This piece carries a hoe blade down from a swinging arm into the soil. Datum is its pivot, a 10 mm shoulder screw through the arm's flat side. A 4 mm brass bolt 30 mm below the pivot holds it upright, and shears when a stone pulls the blade back with about 360 N; the piece must then swing free, undamaged. The blade lies flat with its top face 158.5 mm below the pivot, reaches 118 mm sideways toward the crop row, and is fixed by two M5 countersunk screws from below, 28 and 48 mm from the upright's mid-plane. The screws are undone whenever a blade is worn. It works in wet, gritty soil, and thirty are needed a year.

One strip, 22 x 8 mm, bent to an L does the whole job: an upright for the arm and a 60 mm foot for the blade. The narrow 8 mm side faces forward, so it parts little soil, and the 22 mm width resists the pull.

The worst bending is at the brass bolt: 360 N x 130 mm = 47 N m, or 73 MPa through the 4.1 mm hole. If the stone catches the blade's inner end, twisting adds about 115 MPa of shear. Together that is some 210 MPa, safe for S355.

The inside bend radius is 15 mm, and the first blade thread starts 6.5 mm clear of it. The M5 threads are cut straight into the 8 mm foot, so no nuts sit in the soil. Laser cutting and one bend suit thirty a year; holes are drilled and tapped after bending so that their distances hold. Zinc plating slows the rust.

The model, in CadQuery:

```python
"""Shank. From the underside of its foot, which points to -x."""

import cadquery as cq

PIN_HOLE = 10.1
SHANK_T, SHANK_W, SHANK_R, SHANK_TOP, SHANK_FOOT = 8, 22, 15, 185, 60
SHANK_PIVOT_Z, SHEAR_ARM, SHEAR_HOLE = 165, 30, 4.1
BLADE_T = 4
BLADE_Z = 2.5
BLADE_SCREWS = (-28, -48)

foot = BLADE_Z + BLADE_T
shank = (
    cq.Workplane("XZ")
    .moveTo(SHANK_T / 2 - SHANK_FOOT, 0)
    .lineTo(-SHANK_T / 2 - SHANK_R, 0)
    .tangentArcPoint((SHANK_T / 2, SHANK_T + SHANK_R), relative=False)
    .lineTo(SHANK_T / 2, SHANK_TOP - foot)
    .lineTo(-SHANK_T / 2, SHANK_TOP - foot)
    .lineTo(-SHANK_T / 2, SHANK_T + SHANK_R)
    .tangentArcPoint((-SHANK_T / 2 - SHANK_R, SHANK_T), relative=False)
    .lineTo(SHANK_T / 2 - SHANK_FOOT, SHANK_T)
    .close()
    .extrude(SHANK_W / 2, both=True)
)
shank = (
    shank.faces(">X").workplane(origin=(0, 0, 0))
    .pushPoints([(0, SHANK_PIVOT_Z - foot)])
    .hole(PIN_HOLE)
)
shank = (
    shank.faces(">X").workplane(origin=(0, 0, 0))
    .pushPoints([(0, SHANK_PIVOT_Z - SHEAR_ARM - foot)])
    .hole(SHEAR_HOLE)
)
shank = shank.cut(
    cq.Workplane("XY")
    .pushPoints([(x, 0) for x in BLADE_SCREWS])
    .circle(5 / 2)
    .extrude(SHANK_T)
)

result = shank
```
